Please design the outer cover of a pool robot's drive wheel. It hides the wheel's web and keeps the rubber tread from creeping off sideways.

Heights count outward from the web's outer face. The tread has a lip on the web, 2.1 high, from radius 72 to 76.3; outside the lip the tread rises to 6.5. Ribs on the web are 1.6 high. The wheel takes three 2.9 mm screws at radius 24, 120° apart. In its middle is a recess of radius 15.6, where the axle's screw head, 9.5 across, stands up to 2.5.

A decorative trim lies on the cover with its back at 5.15. It has three 4 mm pegs, 2.45 long, at radius 46, turned 15° from the screws, and two hooks on radius 12.9 whose barbs, radius 13.5, catch at height -0.9.

The cover sees sun, chlorine and bumps against walls at 0.2 m/s. Two per robot, 60,000 a year.

The tread's lip sets the height: the cover's back lies at 2.1, right on the lip, and so clears the web's ribs by 0.5. The disc is 152 across and 3 thick, with a raised edge 1 high that ends 0.4 below the tread's face.

Three short pillars reach down to the web. They take the screws' clamp, which would otherwise bow the disc. The heads sink below the face, and the trim can lie flat over them.

The middle is open, 26 across, and clears the axle's screw. A collar round this hole dips 0.9 below the web's face into the wheel's recess, and the trim's hooks catch behind its end. Three 4.2 mm holes take the pegs.

I choose ASA for the sun and mould it with the outer face in a polished cavity.

The model, in CadQuery:

```python
"""Wheel cover. z points outward along the axle; the web's outer face, the brief's height 0, lies at z = WEB_Z + WALL = 31.5."""

import math
import cadquery as cq

WALL = 3
DRAFT = 0.7
SMALL, LARGE = 2.9, 3.5  # thread-forming screws
CLEAR = {SMALL: 3.3, LARGE: 3.9}
WEB_Z = 28.5
WHEEL_SCREW_R = 24
COVER_R = 76
COVER_Z = 36.6
STAR_PEG, STAR_PEG_R, STAR_PEG_TURN, COVER_SCREW_TURN = 4, 46, -10, -25
CLIP_R = 13
CLIP_Z = 30.6


def tan(angle):
    return math.tan(math.radians(angle))


def post(d, z0, z1, draft=DRAFT):
    """A drafted boss or bore: d across at z0, narrower toward z1."""
    height = abs(z1 - z0)
    direction = cq.Vector(0, 0, 1 if z1 > z0 else -1)
    return cq.Solid.makeCone(d / 2, d / 2 - height * tan(draft), height, cq.Vector(0, 0, z0), direction)


back = COVER_Z - WALL
cover = (
    cq.Workplane("XZ")
    .polyline([(0, back), (COVER_R, back), (COVER_R - 0.1, COVER_Z + 0.5), (COVER_R - 0.7, COVER_Z + 1), (COVER_R - 2.6, COVER_Z + 1),
               (COVER_R - 3.4, COVER_Z), (0, COVER_Z)])
    .close()
    .revolve(360, (0, 0, 0), (0, 1, 0))
)

screws = cq.Workplane("XY").polarArray(WHEEL_SCREW_R, COVER_SCREW_TURN, 360, 3)
boss = post(10.5, back, WEB_Z + WALL)
head = post(6.4, COVER_Z, back - 0.1)
clearance = (
    cq.Workplane("XY", origin=(0, 0, WEB_Z))
    .polarArray(WHEEL_SCREW_R, COVER_SCREW_TURN, 360, 3)
    .circle(CLEAR[SMALL] / 2)
    .extrude(back - WEB_Z)
)
cover = (
    cover.union(screws.eachpoint(lambda loc: boss.moved(loc)))
    .cut(screws.eachpoint(lambda loc: head.moved(loc)))
    .cut(clearance)
)

star_pegs = (
    cq.Workplane("XY", origin=(0, 0, back))
    .polarArray(STAR_PEG_R, STAR_PEG_TURN, 360, 3)
    .circle((STAR_PEG + 0.2) / 2)
    .extrude(COVER_Z - back)
)
cover = cover.cut(star_pegs)

cover = cover.union(cq.Workplane(obj=post(2 * CLIP_R + 4, back, CLIP_Z)))  # collar for the trim's hooks
cover = cover.cut(cq.Workplane(obj=post(2 * CLIP_R, CLIP_Z, COVER_Z, draft=-DRAFT)))

result = cover
```
